A hand knob turns against the lid of a laboratory rotor and presses it shut. This part lies between them, so that the knob turns easily and the anodised faces don't rub.

- Knob: 32 mm sleeve, with a flat flange above it out to 47 mm diameter.
- Lid: flat face round a 32.2 mm bore that is chamfered to 33 mm; 5 mm thick.
- A retaining ring on the sleeve lies 6.4 mm below the flange. The stack must keep 0.4 mm of end play.
- Load: up to 700 N while turning, without grease.
- It must stay centred at 15,000 rpm.
- Steam at 121 °C, detergent, 70% ethanol.
- 1,500 a year.

Dry sliding and repeated steam point to PTFE, in a carbon-filled grade that creeps less under load than the plain one. The washer is turned, bored and parted from tube, which needs no tooling of its own.

The thickness follows from the stack: 6.4 − 5 − 0.4 = 1.0 mm.

Its 32.4 mm bore runs on the 32 mm sleeve, which keeps it centred at speed with 0.2 mm of play a side. The outside diameter is the free choice. At 39 mm, the face outside the lid's chamfer is about 339 mm², so 700 N gives 2 MPa, a low pressure for this material. It also stays well under the knob's flange, out of sight and out of the fingers' way.

CAD program (CadQuery, mm):

```python
"""Thrust washer."""

import cadquery as cq

WASHER_D, WASHER_BORE, WASHER_T = 39, 32.4, 1  # centred by the sleeve

result = (
    cq.Workplane("XY")
    .circle(WASHER_D / 2)
    .circle(WASHER_BORE / 2)
    .extrude(WASHER_T)
)
```
